The bed of a desktop 3D printer is driven by a toothed belt. This piece holds the belt's rear end under the bed's carriage. Datum: the carriage's centre, on its flat underside; y to the rear, z up.

- Carriage: M3 thread through 6 mm aluminium at x = 0, y = 20.
- Belt: GT2, 2 mm pitch, 6 wide, centred on x = 0, leaving to the rear. Teeth point down 0.75 from z = -18.15; the back is 0.65 thick.
- Peak belt pull: 78 N.
- A sliding tensioner in front comes as near as y = 1. An M3 x 30 screw at x = 0, z = -11.5, its head at y = -14, draws it toward this piece. The screw's 4 mm high locknut sits here and must not turn.
- Free room: down to z = -27, where the return run passes, and 14 each side.
- The belt must go in by hand.
- 60,000 a year.

The piece is a block that hangs down to the belt, with a foot for the carriage screw. The block is 12 mm long, so six teeth share the 78 N. Its slot is 1.46 high for a 1.4 belt and opens to one side with a V-shaped lead-in, so the belt slides in by hand.

It is printed in PETG, lying on its side with the slot upward. The slot then needs no support, and the belt pulls along the layers, not across them.

The foot is 5 thick and 14 wide. If it took the whole pull without help from the draw screw, the section through its screw hole would see 78 × 15.7 / (10.6 × 5² / 6) = 28 MPa, a little over half of what PETG bears. In use the draw screw takes most of the steady tension.

A hexagonal pocket, 5 deep in the rear face, keeps the locknut from turning. The block ends at z = -23, which leaves 4 mm above the return run.

The model, in CadQuery:

```python
"""Y belt anchor."""

import math
import cadquery as cq

M3_CLEAR = 3.4
NUT_ROOM = 5.7
BELT_W, BELT_PITCH, BELT_BACK, BELT_TOOTH = 6, 2, 0.65, 0.75  # GT2
PULLEY_R = 4.85
Y_BELT_Z = 35
CARRIAGE_Z = 58
ANCHOR_Y = 20
ANCHOR_T = 5
ANCHOR_L = 28
ANCHOR_W = 14
DRAW_GAP = 4
DRAW_Z = -11.5


def belt_grip(span, z):
    """A slot that takes one or both ends of a belt whose pulley stands at z; GT2 teeth rise from its floor."""
    low, high = z + PULLEY_R - BELT_TOOTH - 0.03, z + PULLEY_R + BELT_BACK + 0.03
    tooth = ((-0.6, 0), (-0.35, 0.6), (0.35, 0.6), (0.6, 0))
    teeth = [(span[0] + (k + 0.5) * BELT_PITCH + u, low + h) for k in range(round((span[1] - span[0]) / BELT_PITCH)) for u, h in tooth]
    return [(span[0], high), (span[0], low), *teeth, (span[1], low), (span[1], high)]


def belt_holder(foot):
    """Takes one end of the Y belt by six teeth; origin on the carriage's underside."""
    level, inner, outer, mouth = Y_BELT_Z - CARRIAGE_Z, DRAW_GAP / 2, ANCHOR_L / 2, ANCHOR_W / 2
    slot = level + PULLEY_R
    body = (
        cq.Workplane("YZ")
        .polyline([(inner, 0), (foot, 0), (foot, -ANCHOR_T), (outer, -ANCHOR_T), (outer, level + 2), (outer - 2, level), (inner, level)])
        .close()
        .extrude(ANCHOR_W / 2, both=True)
    )
    grip = (
        cq.Workplane("YZ", origin=(-BELT_W / 2 - 0.2, 0, 0))
        .polyline(belt_grip((inner, outer), level))
        .close()
        .extrude(mouth + BELT_W / 2 + 0.2)
    )
    lead_in = (
        cq.Workplane("XZ", origin=(0, outer, 0))
        .polyline([(mouth, slot - 1.6), (mouth, slot + 1.6), (mouth - 3, slot)])
        .close()
        .extrude(outer - inner)
    )
    draw_screw = cq.Workplane("XZ", origin=(0, outer, DRAW_Z)).circle(M3_CLEAR / 2).extrude(ANCHOR_L)
    return body.cut(grip).cut(lead_in).cut(draw_screw)


def make_y_belt_anchor():
    anchor_screw = cq.Workplane("XY", origin=(0, ANCHOR_Y, -ANCHOR_T)).circle(M3_CLEAR / 2).extrude(ANCHOR_T)
    draw_nut = (
        cq.Workplane("XZ", origin=(0, ANCHOR_L / 2, DRAW_Z))
        .polygon(6, NUT_ROOM / math.cos(math.pi / 6))
        .extrude(5)
    )
    return belt_holder(ANCHOR_Y + 5).cut(anchor_screw).cut(draw_nut)


result = make_y_belt_anchor()
```
